A robot link needs a backbone from its drive housing to the bracket of the next wheel. It carries all bending, up to 2.0 N m, and a 110 N pull along the link.

Datum: front joint axis; z up, link along −y.
- Housing face at y −39.7: M4 thread at x 4, z −9.7; 2 mm dowels at x −0.3 and 8.3, same height. The face is free from x −2.7 to 10.9, between the motor's plate and a heel of the housing, and from z −14, the shell's floor, to −5.5.
- Spring drum, turning above the housing about y −33.7, z 4.1: up to 17.8 mm across from x −10.8 to 12, with an 18.8 mm worm wheel beside it from x −13.8 to −10.8.
- Bracket: a slot 15 mm high, centred on z 0. Its M2 screws pass at x −9, y −93, −87 and −81, and a 5 mm pin at x 0, y −84.5. Beyond x 6 an arm, 14.97 mm high, fills the slot up to y −76; its corner at x 6 is bevelled by 1.3 mm.
- Motor: x −18.5 to −6.5, top at z −3.4, back to y −67.
- Circuit board, top at z −1, hung from M2 screws at (2.1, −54.1) and (14.5, −68.5). Its contacts at (−2.8, −57.6) need access from above, under a cap held by an M4 screw at (0, −63.5).
- Lid underside at z 5.5, open within x ±9 from y −53 to −70, then widening to x −14.6 to 13.2 from y −74.5 on.

Forty a year.

The housing's screw is low and the bracket's slot is central, with motor and board between. So the spine is a Z: a foot, a riser, a deck above the board, and a tongue.

The riser is the weakest section, 13 × 2.9 mm. At 2.0 N m it sees 2000/18.2 = 110 MPa, and the pull adds 110 × 5.5/18.2 = 33 MPa. 6061-T6 bears that with room to spare, so it is milled from that alloy.

The foot is 6.3 mm thick and sits on the two dowels. The deck, 3.2 mm thick, ends 0.1 mm under the lid. The tongue is 14.91 mm high for the 15 mm slot, with a 0.5 mm lead-in, and stops 0.1 mm short of the arm beside it.

Two 4.4 mm posts under the deck hold the board, one on an ear that reaches out to it. A 5 mm hole gives access to the contacts, and a raised pad takes the cap's M4 thread.

CAD program (CadQuery, mm):

```python
"""Spine. Carries a link's loads from its drive housing to its bracket; its deck shows in the lid's opening, and the circuit board hangs under it on two posts."""

import cadquery as cq

PITCH = 120  # axis to axis
HALF_H = 16
WALL = 2
BAY_H = HALF_H - WALL
LINK_TOP = 7.5
COVER_Z = LINK_TOP - WALL
PORT_SCREW_Y = -63.5
DOWEL_D = 2
TIGHT = 0.02
BRACKET_SLOT = 7.5
BRACKET_SCREWS = [(x, 27 + 6 * i) for x in (9, -9) for i in range(3)]
CENTRE_PIN_Y = 35.5
CENTRE_PIN_D = 5
ARM_TAIL_X = 6
ARM_END = 44
BAR_SCREW_Z = -9.7
FOOT_SCREW, FOOT_DOWELS = (4, BAR_SCREW_Z), [(-0.3, BAR_SCREW_Z), (8.3, BAR_SCREW_Z)]  # an M4 and two dowels hold the spine on the housing
BAR_Y = (-39.7, -24.5)
BAR_Z = (-BAY_H, -5.5)
TONGUE_X, TONGUE_START, TONGUE_H, TONGUE_LEAD_IN = (-11.5, ARM_TAIL_X - 0.1), 24, BRACKET_SLOT - 0.045, 0.5  # 0.06 of play with the bracket screwed onto its gear arm
TONGUE_SHOULDER = ARM_END + 0.3
DECK_X, DECK_Z, DECK_END = 10.5, (2.2, COVER_Z - 0.1), -74.5
FOOT_X, FOOT_Y, FOOT_Z, RISER_Y = (-2.5, DECK_X), -46, 0.2 - BAY_H, -43.1
PORT_D, PORT_AT, PORT_PAD_Z = 5, (-2.8, -57.6), 6.2  # way to the circuit board's contacts; the pad for the cap's screw
NODE_HOLES = [(-6.2, -7.2), (6.2, 7.2)]
NODE_POST_D = 4.4
NODE_IN_LINK = (8.3, -61.3, -1)
THREAD_PITCH = {1.6: 0.35, 2: 0.4, 2.5: 0.45, 4: 0.7, 10: 0.75}  # ISO metric coarse; M10 is fine
X, Y, Z = cq.Vector(1, 0, 0), cq.Vector(0, 1, 0), cq.Vector(0, 0, 1)


def outline(*corners):
    """A sketch through corners (u, v) or (u, v, radius)."""
    points = [c[:2] for c in corners]
    sketch = cq.Sketch().polygon(points + points[:1])
    for u, v, radius in (c for c in corners if len(c) == 3):
        sketch = sketch.reset().vertices(cq.selectors.NearestToPointSelector((u, v, 0))).fillet(radius)
    return sketch.reset()


def spin(points, at, along):
    """Revolves corners (radius, depth) about an axis square to x."""
    plane = cq.Plane(at, (1, 0, 0), X.cross(along))
    return cq.Workplane(plane).polyline(points).close().revolve(360, (0, 0, 0), (0, 1, 0))


def hole(at, along, d, depth, sink=0):
    """A drilled or reamed hole, with a 90 degree countersink of that diameter."""
    r, mouth = d / 2, sink / 2
    wall = [(mouth, 0), (r, mouth - r)] if sink else [(r, 0)]
    return spin([(0, 0), *wall, (r, depth), (0, depth + 0.6 * r)], at, along)


def seat(at, along, d, depth, lead_in=0.3):
    """A reamed hole with a chamfer at its mouth."""
    return hole(at, along, d, depth, round(d + 2 * lead_in, 1))


def tapped(at, along, size, length, depth=None):
    """A tapped hole: full thread over length, and the core drilled on to depth."""
    r = round(size - THREAD_PITCH[size], 2) / 2
    depth = depth or length + 3 * THREAD_PITCH[size]
    return spin([(0, 0), (size / 2, 0), (size / 2, length), (r, length), (r, depth), (0, depth + 0.6 * r)], at, along)


def dowel_hole(at, along, depth):
    """Slides over a dowel."""
    return seat(at, along, DOWEL_D + TIGHT, depth, 0.2)


def tongue(axis_y, end_y):
    """The end that a bracket's plates clamp, for a wheel at axis_y; the gear arm lies beside it."""
    (left, right), start, shoulder = TONGUE_X, axis_y + TONGUE_START, axis_y + TONGUE_SHOULDER
    body = (
        cq.Workplane("XY", origin=(0, 0, -TONGUE_H))
        .placeSketch(outline((left, start, 1), (right, start, 1), (right, shoulder, 2.1), (DECK_X, shoulder), (DECK_X, end_y), (left, end_y)))
        .extrude(2 * TONGUE_H)
    )
    lead_in = (
        cq.Workplane("YZ", origin=(left, 0, 0))
        .polyline([(start, TONGUE_H), (start + TONGUE_LEAD_IN, TONGUE_H), (start, TONGUE_H - TONGUE_LEAD_IN)])
        .close()
        .extrude(right - left)
    )
    return body.cut(lead_in).cut(lead_in.mirror("XY"))


def tongue_holes(axis_y):
    return ([hole((x, axis_y + y, BRACKET_SLOT), -Z, 2.2, 2 * BRACKET_SLOT + 1) for x, y in BRACKET_SCREWS[3:]]
            + [seat((0, axis_y + CENTRE_PIN_Y, BRACKET_SLOT), -Z, CENTRE_PIN_D + 0.03, 2 * BRACKET_SLOT + 1)])


SPINE_TOP_HOLES = tongue_holes(-PITCH) + [tapped((0, PORT_SCREW_Y, PORT_PAD_Z), -Z, 4, 5.4), hole((*PORT_AT, DECK_Z[1]), -Z, PORT_D, 3.5)]
FOOT_HOLES = [hole((FOOT_SCREW[0], BAR_Y[0], FOOT_SCREW[1]), -Y, 4.3, 6.5)] + [dowel_hole((x, BAR_Y[0], z), -Y, 4) for x, z in FOOT_DOWELS]
SPINE_POSTS = [(NODE_IN_LINK[0] + u, NODE_IN_LINK[1] - v) for u, v in NODE_HOLES]
SPINE_POST_HOLES = [tapped((x, y, NODE_IN_LINK[2]), Z, 2, 4.4, 5) for x, y in SPINE_POSTS]

(x, y), r = SPINE_POSTS[1], NODE_POST_D / 2
ear = [(DECK_X, TONGUE_SHOULDER - PITCH), (x + r + 0.3, y - r, 2), (x + r + 0.3, y + r, 2), (DECK_X, y + 8, 6.2)]
deck = (
    cq.Workplane("XY", origin=(0, 0, DECK_Z[0]))
    .placeSketch(outline((TONGUE_X[0], DECK_END), (DECK_X - 1, DECK_END), *ear, (DECK_X, RISER_Y), (TONGUE_X[0], RISER_Y, 3)))
    .extrude(DECK_Z[1] - DECK_Z[0])
)
foot = (
    cq.Workplane("YZ", origin=(FOOT_X[0], 0, 0))
    .polyline([(BAR_Y[0], FOOT_Z), (BAR_Y[0], BAR_Z[1]), (RISER_Y, BAR_Z[1]), (RISER_Y, DECK_Z[0]), (FOOT_Y, DECK_Z[0]), (FOOT_Y, FOOT_Z)])
    .close()
    .extrude(FOOT_X[1] - FOOT_X[0])
)
pad = cq.Workplane("XY", origin=(0, PORT_SCREW_Y, DECK_Z[1])).circle(7 / 2).extrude(PORT_PAD_Z - DECK_Z[1])
posts = (
    cq.Workplane("XY", origin=(0, 0, NODE_IN_LINK[2]))
    .pushPoints(SPINE_POSTS)
    .circle(NODE_POST_D / 2)
    .extrude(DECK_Z[0] - NODE_IN_LINK[2])
)

spine = tongue(-PITCH, DECK_END).union(deck).union(foot).union(pad).union(posts)
for tool in SPINE_TOP_HOLES + FOOT_HOLES + SPINE_POST_HOLES:
    spine = spine.cut(tool)

result = spine
```
